- The finger bone next to the palm in a robot hand; sixteen a year.
- Datum: knuckle axis, finger pointing down, palm side in front. The next joint is 36 mm below.
- Knuckle: 2 mm pin in a palm fork with a 5.8 slot. The fork's heel, 6.9 down at the back, stops the finger when straight. Bend 75 degrees.
- Next bone: tongue 5 wide on a 2 mm pin.
- A 1 mm steel link runs inside, from a palm pin 4 behind and 3 below the knuckle to a pin 4 in front of and 3 below the next joint.
- The next bone's own link hangs on a 1.5 mm pin, 4 behind and 39 down.
- A cord pulls with up to 88 N from the palm side; two 1 mm elastics pull from the back.
- Rubber pad 9 x 7 x 1.5 on the palm side.
- Fingers stand 19 apart.

Slots, a fork and crossing passages in a piece this small would take many set-ups to mill. Sintered from PA12 powder, they cost nothing extra.

The body is 13 mm wide, which leaves 6 mm to the next finger, and 12 deep. Its tongue is 5 wide with a 2.3 hole, so it turns freely on the knuckle pin. The shoulder at 7.2 meets the palm's heel after 0.3 mm. The far fork is 5.8 wide, and its 2 mm hole grips the next pin.

The steel link swings in a slot 1.6 wide. Where the link comes close to the surface I leave the slot open, as a wall there would be too thin.

The cord is tied to a printed bar, 2.4 across, that bridges the slot 12 mm down. At 88 N it sees about 10 MPa in shear. The elastics pass through two 1.4 holes and are knotted in a notch. The pad sits in a flat recess.

The part in CadQuery (millimetres):

```python
"""First phalanx."""

import math
import cadquery as cq

PHALANGES = (36, 25, 22)
FINGER_W, FINGER_R, FINGER_TONGUE, FINGER_PIN = 13, 6, 5, 2
TONGUE_R, TONGUE_NECK = 3.8, 2.6
LINK_ROOT, LINK_PIN = (4, -3), 1.5
LINK_EYE = 1.8
LINK_SLOT = 1.6
LINK_ENTRY, LINK_EXIT = -11, -23  # beyond these the link's slot is open, for want of a wall
CORD_KNOT = (-4, -12)
ELASTIC, ELASTIC_SPAN = (3.9, 2.3), (-15, 16)  # two strands over each knuckle open the digit
ELASTIC_CORD, ELASTIC_STRETCH = 1.5, 2.25  # round rubber cord, drawn in and knotted at so many times its free length with the digit straight
ELASTIC_D = ELASTIC_CORD / math.sqrt(ELASTIC_STRETCH)  # as it sits
FINGER_PAD, PAD_SEAT = (9, 7, 1.5), 5  # rubber
PAD_TOP = -17
FINGER_ROOT, HEEL_GAP = FINGER_R + 1.2, 0.3  # from a pin to the shoulder of the link on it, and from there to the stop


def block(x, y, z):
    """A box between two values on each axis."""
    return (
        cq.Workplane("XY")
        .box(x[1] - x[0], y[1] - y[0], z[1] - z[0], centered=False)
        .translate((x[0], y[0], z[0]))
    )


def pin(x, z, d, length):
    """A round bar along y, centred on the middle of the finger."""
    return cq.Workplane("XZ").moveTo(x, z).circle(d / 2).extrude(length / 2, both=True)


# Its root turns about y at the origin; it reaches down to the next pin. It grips with its side at -x.
length, r, root = PHALANGES[0], FINGER_R, -FINGER_ROOT
slot = (-LINK_SLOT / 2, LINK_SLOT / 2)
pad_length, pad_width, _ = FINGER_PAD

shoulder = cq.Vector(6.5, root) + cq.Vector(-0.2, -2).normalized() * 0.8
part = (
    cq.Workplane("XZ")
    .polyline([
        (0, root),
        (6.5 - 0.8, root),
        (shoulder.x, shoulder.y),
        (6.3, root - 2),
        (5.6, (root + 4 - length) / 2),
        (6.5, 4 - length),
        (0, 4 - length),
    ])
    .close()
    .revolve(360, (0, 0, 0), (0, 1, 0))
    .intersect(block((-r, r), (-10, 10), (-60, 0)))
)

part = part.union(block((-PAD_SEAT, 0), (-pad_width / 2, pad_width / 2), (PAD_TOP - pad_length, PAD_TOP)))
part = part.cut(block((-r, -PAD_SEAT), (-r, r), (PAD_TOP - pad_length - 0.2, PAD_TOP + 0.2)))

# the tongue leaves the link's pin its way round the joint
tongue = (
    cq.Workplane("XZ")
    .polyline([(-TONGUE_R, 0), (-PAD_SEAT, root), (TONGUE_NECK, root), (TONGUE_NECK, 0)])
    .close()
    .extrude(FINGER_TONGUE / 2, both=True)
    .union(pin(0, 0, 2 * TONGUE_R, FINGER_TONGUE))
)
part = (
    part.union(tongue)
    .cut(block((-r, r), slot, (root, r)))
    .cut(pin(0, 0, FINGER_PIN + 0.3, 2 * r))
)

# The fork of a finger joint that turns about y. Its heel, at +x, keeps the next link from bending backward.
top_r = r - 1.5
sin_a = (r - top_r) / 4
cos_a = math.sqrt(1 - sin_a**2)
cheeks = (
    cq.Workplane("XZ")
    .moveTo(r * cos_a, -length + r * sin_a)
    .lineTo(top_r * cos_a, 4 - length + top_r * sin_a)
    .threePointArc((0, 4 - length + top_r), (-top_r * cos_a, 4 - length + top_r * sin_a))
    .lineTo(-r * cos_a, -length + r * sin_a)
    .threePointArc((0, -length - r), (r * cos_a, -length + r * sin_a))
    .close()
    .extrude(FINGER_W / 2, both=True)
)
heel = block((0, r), (-FINGER_W / 2, FINGER_W / 2), (-length - FINGER_ROOT + HEEL_GAP, -length))
gap = (FINGER_TONGUE + 0.8) / 2
part = (
    part.union(cheeks)
    .union(heel)
    .cut(block((-15, 15), (-gap, gap), (-length - r - 1, -length + r + 1)))
    .cut(pin(0, -length, FINGER_PIN, FINGER_W + 1))
    .cut(pin(LINK_ROOT[0], LINK_ROOT[1] - length, LINK_PIN, FINGER_W))
)

(x, z), arm, room = LINK_ROOT, math.hypot(*LINK_ROOT), LINK_EYE + 0.3
link_way = (
    cq.Workplane("XZ")
    .polyline([(arm, 0), (x, -z), (-arm, -length), (-x, z - length)])
    .close()
    .offset2D(room, "arc")
    .extrude(LINK_SLOT / 2, both=True)
)
part = (
    part.cut(link_way)
    .cut(block((-r, -PAD_SEAT / 2), slot, (-length, LINK_EXIT)))
    .cut(block((-r, 0), slot, (CORD_KNOT[1] - 3, root)))
    .cut(block((0, r), slot, (LINK_ENTRY, root)))
    .union(pin(CORD_KNOT[0], CORD_KNOT[1], 2.4, LINK_SLOT))
)

strands = (
    cq.Workplane("XY", origin=(0, 0, root))
    .pushPoints([(ELASTIC[0], -ELASTIC[1]), (ELASTIC[0], ELASTIC[1])])
    .circle((ELASTIC_D + 0.4) / 2)
    .extrude(ELASTIC_SPAN[0] - root)
)
part = part.cut(strands)
part = part.cut(block((ELASTIC[0] - 0.9, r), (-r, r), (ELASTIC_SPAN[0] - 2.5, ELASTIC_SPAN[0])))  # for the elastic's knot

result = part
```
